- Job: the port end of a welded sanitary reducer. A union nut pulls it into a threaded port.
- Datum: the circle where the seating cone reaches 86.4 mm diameter. Plus is away from the port.
- Port: conical seat at 45 degrees to the axis, with a gasket, running down to a 72.9 mm bore. Its mouth is 80 to 90 mm, depending on the maker.
- Union nut: takes an 86.4 mm rim, centres on 81.5 mm, and its lip lands at +7 mm.
- Tapered body: butt welded on, 76.2 mm outside and 72.9 mm bore at the joint, which may lie from +15 to +20 mm.
- Load: 10 bar inside; the nut presses with 7.4 kN.
- Environment: food, caustic, acid, steam at 121 °C. No crevices; sealing face Ra 0.8 µm or finer.
- Quantity: 600 a year.

The port's mouth varies, so only the cone may touch it. The 45 degree bevel therefore runs from 73.5 mm at the tip to the 86.4 mm rim, with no flat face beside it. A 0.2 mm land is left at the tip to avoid a knife edge.

The rim is 7 mm high and ends in the nut's shoulder. An 81.5 mm collar behind it centres the nut. Between the 0.6 mm edge round and the 0.5 mm corner fillet, the shoulder keeps a flat 1.35 mm wide, or 356 mm². The nut's 7.4 kN loads it to 21 MPa.

The neck has a 1.65 mm wall to match the body and ends 16.55 mm from the datum, which keeps the weld away from the bevel. A 1 mm fillet joins it to the collar.

I turn it from 316L hollow bar, which resists the cleaning acids and welds well. The nose, rim and bore are cut in one holding, so they run true to each other.

The model, in CadQuery:

```python
"""Seat ferrule. Tip of the nose at z = 0, weld end on top. The brief's datum lies at z = NOSE_HEIGHT, 6.45 mm."""

from math import radians, tan
import cadquery as cq

LARGE_OD = 76.2
TUBE_WALL = 1.65
LARGE_BORE = LARGE_OD - 2 * TUBE_WALL
EDGE_ROUND = 0.3
MOUTH_CHAMFER = 0.1  # only takes the burr off the bore's edge, so that the gaskets lie flush
SEAT_LENGTH = 23
RIM_D = 86.4  # the nut's lip bears on its shoulder
RIM_HEIGHT = 7
COLLAR_D = 81.5  # centres the nut
COLLAR_HEIGHT = 6.3
NOSE_ANGLE = 45
TIP_LAND = 0.3
TIP_D = LARGE_BORE + 2 * TIP_LAND
NOSE_HEIGHT = (RIM_D - TIP_D) / 2 / tan(radians(NOSE_ANGLE))  # the bevel runs from bore to rim, so only it can meet the port
SHOULDER_Z = NOSE_HEIGHT + RIM_HEIGHT
COLLAR_Z = SHOULDER_Z + COLLAR_HEIGHT
STEP_ROUND = 0.6
CORNER_FILLET = 0.5
NECK_FILLET = 1


def ring_edge(*rings):
    """Picks the circular edges given as (diameter, height z)."""
    return lambda e: e.geomType() == "CIRCLE" and any(
        abs(e.radius() - d / 2) + abs(e.Center().z - z) < 1e-3 for d, z in rings
    )


ferrule = (
    cq.Workplane("XZ")
    .polyline([
        (LARGE_BORE / 2, 0), (TIP_D / 2, 0), (RIM_D / 2, NOSE_HEIGHT), (RIM_D / 2, SHOULDER_Z),
        (COLLAR_D / 2, SHOULDER_Z), (COLLAR_D / 2, COLLAR_Z), (LARGE_OD / 2, COLLAR_Z),
        (LARGE_OD / 2, SEAT_LENGTH), (LARGE_BORE / 2, SEAT_LENGTH),
    ])
    .close()
    .revolve(360, (0, 0, 0), (0, 1, 0))
    .edges().filter(ring_edge((RIM_D, SHOULDER_Z), (COLLAR_D, COLLAR_Z))).fillet(STEP_ROUND)
    .edges().filter(ring_edge((RIM_D, NOSE_HEIGHT))).fillet(EDGE_ROUND)
    .edges().filter(ring_edge((COLLAR_D, SHOULDER_Z))).fillet(CORNER_FILLET)
    .edges().filter(ring_edge((LARGE_OD, COLLAR_Z))).fillet(NECK_FILLET)
    .edges().filter(ring_edge((LARGE_BORE, 0))).chamfer(MOUTH_CHAMFER)
)

result = ferrule
```
